In the top frame of a motion platform, two slanting rails run inward and end on either side of the centreline. One member has to tie them to the frame's cross tube.

Measured rearward from the cross tube's rear face:
- the rails' end faces lie from 267 to 313 mm, parallel to the centreline and 30 mm apart;
- a payload plate begins at 313 mm, with a 30 mm wide edge square to the centreline.

All neighbours are 60 mm deep tubes except the plate, which is 15 mm thick and flush with the top. Nothing may stand above or below the tubes.

The two rail ends together can push up or down with 4 kN, a quarter of the loaded top's 16 kN. The frame is carried by motors, so its mass counts. It is welded and painted. 40 a year.

Two rail ends 30 mm apart and tubes 60 mm deep call for a member 30 × 60 mm. A hollow section in S235 fits, welds to its neighbours and keeps the moving mass low. It is sawn square at both ends to 313 mm, so it reaches from the cross tube to the plate and backs the rail ends over their full width.

The wall is 3 mm. For the worst case I ignore the plate's support and treat the piece as a cantilever from the cross tube. The rails' 4 kN, 290 mm out, gives 1.16 kN m. The section modulus is 7,100 mm³, so the stress is 163 MPa against a yield of 235. The plate and the rails hold the far end as well, so the real stress is lower.

A solid bar of the same outline would weigh 4.4 kg, where the tube weighs about 1.2.

The part in build123d (millimetres):

```python
"""Spine, along X about its middle, top up: the cross tube's rear face is at x = 156.5, the payload plate's edge at x = -156.5."""

import math
from collections import namedtuple
from build123d import *

Section = namedtuple("Section", "w h wall r")
RIVET_HOLE = 4.9
TOP_TUBE = Section(30, 60, 3, 4.5)
RAIL_TUBE = Section(40, 60, 3, 4.5)
LADDER_HALF = 150
CROSS_TUBE_X = -100
UP = (Align.CENTER, Align.CENTER, Align.MIN)


def sin(a):
    return math.sin(math.radians(a))


def cos(a):
    return math.cos(math.radians(a))


def turned(x, y, angle):
    return x * cos(angle) - y * sin(angle), x * sin(angle) + y * cos(angle)


def meet(one, other):
    """Where two lines cross; a line is (direction of its normal, distance from the middle)."""
    (a, d), (b, e) = one, other
    return turned(d, (e - d * cos(b - a)) / sin(b - a), a)


def bends_of(corners):
    """For each corner of a closed figure: where its rounding starts and ends, its centre and its middle."""
    points = [Vector(*c[:2]) for c in corners]
    for k, point in enumerate(points):
        r = corners[k][2] if len(corners[k]) > 2 else 0
        back, on = (points[k - 1] - point).normalized(), (points[(k + 1) % len(points)] - point).normalized()
        half = back.get_angle(on) / 2
        if r:
            inward, leg = (back + on).normalized(), r * cos(half) / sin(half)
            yield point + back * leg, point + on * leg, point + inward * r / sin(half), point + inward * (r / sin(half) - r)
        else:
            yield point, point, None, None


def figure(corners, plane=Plane.XY):
    """The face inside corners (x, y) or (x, y, radius), looking along the plane's normal."""
    if sum(a[0] * b[1] - b[0] * a[1] for a, b in zip(corners, corners[1:] + corners[:1])) < 0:
        corners = corners[::-1]
    bends, edges = list(bends_of(corners)), []
    for (start, end, centre, middle), (following, *_) in zip(bends, bends[1:] + bends[:1]):
        if centre is not None:
            edges.append(Edge.make_three_point_arc(start, middle, end))
        if (following - end).length > 1e-6:
            edges.append(Edge.make_line(end, following))
    return Face(Wire(edges)).moved(plane.location)


Tube = namedtuple("Tube", "section length mitres plan")


def tube_between(section, line, one, other):
    """A tube along a line, cut where it meets two others."""
    a, d = line
    (t0, m0), (t1, m1) = sorted(((e - d * cos(b - a)) / sin(b - a), math.degrees(math.atan(cos(b - a) / sin(b - a)))) for b, e in (one, other))
    return Tube(section, t1 - t0, (round(m0, 3), round(m1, 3)), Rot(0, 0, a) * Pos(d, (t0 + t1) / 2) * Rot(0, 0, 90))


TOP_TUBE_MID = TOP_TUBE.w / 2
SPINE_END, _ = meet((-30, LADDER_HALF + RAIL_TUBE.w), (90, TOP_TUBE_MID))
SPINE = tube_between(TOP_TUBE, (90, 0), (0, CROSS_TUBE_X + TOP_TUBE_MID), (0, SPINE_END))
Plate = namedtuple("Plate", "outline t holes cutouts", defaults=((), ()))


def cut_plate(plate, edge_break=0):
    """A flat piece on z = 0, with round holes (x, y, diameter) and cut-outs."""
    with BuildPart() as piece:
        extrude(figure(plate.outline), amount=plate.t)
        if plate.cutouts:
            extrude([figure(c) for c in plate.cutouts], amount=plate.t, mode=Mode.SUBTRACT)
        if edge_break:
            chamfer(piece.edges().filter_by(Plane.XY), edge_break)
        for d in sorted({h[2] for h in plate.holes}):
            with Locations(*[h[:2] for h in plate.holes if h[2] == d]):
                Hole(d / 2)
    return piece.part


tube = SPINE
top_holes = ()
through_holes = ()
d = RIVET_HOLE
edge_break = 0

w, h, wall, r = tube.section
ends = [(side * tube.length / 2 + y * sin(m) / cos(m), y) for side, m in zip((-1, 1), tube.mitres) for y in (-side * w, side * w)]
with BuildPart() as piece:
    with BuildSketch(Plane.YZ):
        RectangleRounded(w, h, r)
        RectangleRounded(w - 2 * wall, h - 2 * wall, r - wall, mode=Mode.SUBTRACT)
    extrude(amount=tube.length / 2 + w, both=True)
    extrude(figure(ends), amount=h, both=True, mode=Mode.INTERSECT)
    if edge_break:
        add(cut_plate(Plate(ends, h), edge_break).moved(Pos(0, 0, -h / 2)), mode=Mode.INTERSECT)
    if top_holes:
        with Locations(*top_holes):
            Cylinder(d / 2, h, align=UP, mode=Mode.SUBTRACT)
    if through_holes:
        with Locations(*through_holes):
            Hole(d / 2)

result = piece.part
```
